The windings of a small stepper motor must be kept off its steel core. This part insulates the front half, and a matching one comes in from the rear.

The core's front face is zero. The core is 17 mm long with eight poles, 45 degrees apart and 4.8 mm wide. The slots between them are flat-sided and reach from 14.1 to 18 mm from the axis; their mouths toward the rotor are 1.4 mm wide. The corners inside the slots are rounded to 0.3 mm.

In front lies the housing's pocket, 4.5 mm deep. It is octagonal, 18.3 mm from axis to flat at its mouth and 0.16 mm less at its floor. A hub in its middle grows from 26 to 26.3 mm across.

Wire of 0.37 mm is wound straight onto the poles over your part, through the slot mouths. The coil heads must not slip inward to the rotor or outward to the housing. The motor runs on 24 V and gets warm. 2,000 a year.

One moulding in PA6 does the work of eight slot liners and an end plate. Nylon insulates, stands the warmth and is tough enough for the pull of winding.

Eight U-shaped liners reach 8.4 mm into the slots. With the same length from the rear, 0.2 mm stays free in the middle, so both parts seat on the core. Walls are 0.8 mm with 0.05 mm of play to the steel's flat sides, and taper by 0.5 degrees so that they leave the mould and enter the slots easily. Each liner is open by 1.8 mm, wider than the steel's 1.4 mm, so the wire doesn't catch on a nylon edge.

The four square outer corners of each liner are rounded to 0.3 mm, which leaves 0.07 mm to the steel's rounded ones. Sharp corners would cut up to 0.05 mm into the steel, along the 4.3 mm next to the end plate.

On the end plate, each pole has an inner lip 9.6 mm wide and an outer rim 13 mm wide. They leave 2.2 mm between them for the coil head and keep it from rotor and housing. Both stand 3.6 mm high, which leaves 0.9 mm to the pocket's floor.

CAD program (CadQuery, mm):

```python
"""Front coil former."""

import math
import cadquery as cq

POLES = 8
POLE_W = 4.8
SHOE_BACK = 14.1
YOKE = 18
FORMER_T, FORMER_PLAY, FORMER_H, LINER_L, FORMER_DRAFT = 0.8, 0.05, 3.6, 8.4, 0.5
LIP_W, RIM_W, LINER_OPENING = 9.6, 13, 1.8
LINER_CORNER_R = 0.3  # clears the rounded corners of the steel's slots


def polar(radius, degrees):
    return radius * math.cos(math.radians(degrees)), radius * math.sin(math.radians(degrees))


def slot_corners(inset=0.0):
    """Corners of the winding slot between the pole on +x and the next one."""
    half = math.tan(math.pi / POLES)
    near, far, flank = SHOE_BACK + inset, YOKE - inset, POLE_W / 2 + inset
    side = [(near, near * half), (near, flank), (far, flank), (far, far * half)]
    c, s = polar(1, 360 / POLES)
    return side + [(u * c + v * s, u * s - v * c) for u, v in side[2:0:-1]]


def liner_section(thinning):
    """The U of nylon that lines one slot, open toward the rotor."""
    outside = slot_corners(FORMER_PLAY + thinning)
    inside = slot_corners(FORMER_PLAY + FORMER_T - thinning)
    return (
        cq.Sketch()
        .polygon(outside + outside[:1])
        .vertices()
        .filter(lambda v: abs(v.Y - v.X * math.tan(math.pi / POLES)) > 1e-3)
        .fillet(LINER_CORNER_R)  # the square corners; the other two lie on the slot's middle line
        .reset()
        .polygon(inside + inside[:1], mode="s")
        .push([polar((YOKE - 1) / 2, 180 / POLES)])
        .rect(YOKE - 1, LINER_OPENING + 2 * thinning, angle=180 / POLES, mode="s")
        .reset()
    )


inner, outer = SHOE_BACK + FORMER_PLAY, YOKE - FORMER_PLAY
liner_end = liner_section(LINER_L * math.tan(math.radians(FORMER_DRAFT)))
liner = (
    cq.Workplane("XY")
    .placeSketch(liner_section(0), liner_end.moved(cq.Location(cq.Vector(0, 0, -LINER_L))))
    .loft(ruled=True)
)

opening = (
    cq.Workplane("XY")
    .rect(YOKE - 1, LINER_OPENING, centered=(False, True))
    .extrude(FORMER_T)
    .rotate((0, 0, 0), (0, 0, 1), 180 / POLES)
)
window = (
    cq.Workplane("XY")
    .polyline(slot_corners(FORMER_PLAY + FORMER_T))
    .close()
    .extrude(FORMER_T)
    .union(opening)
)

former = (
    cq.Workplane("XY")
    .polygon(POLES, 2 * outer, circumscribed=True)
    .polygon(POLES, 2 * inner, circumscribed=True)
    .extrude(FORMER_T)
)
for i in range(POLES):
    angle = i * 360 / POLES
    former = former.cut(window.rotate((0, 0, 0), (0, 0, 1), angle))
    former = former.union(liner.rotate((0, 0, 0), (0, 0, 1), angle))

# lips and rim hold the coil heads
lips = (
    cq.Workplane("XY", origin=(0, 0, FORMER_T))
    .polarArray(inner + FORMER_T / 2, 0, 360, POLES)
    .rect(FORMER_T, LIP_W)
    .extrude(FORMER_H - FORMER_T, taper=FORMER_DRAFT)
)
rim = (
    cq.Workplane("XY", origin=(0, 0, FORMER_T))
    .polarArray(outer - FORMER_T / 2, 0, 360, POLES)
    .rect(FORMER_T, RIM_W)
    .extrude(FORMER_H - FORMER_T, taper=FORMER_DRAFT)
)

result = former.union(lips).union(rim)
```
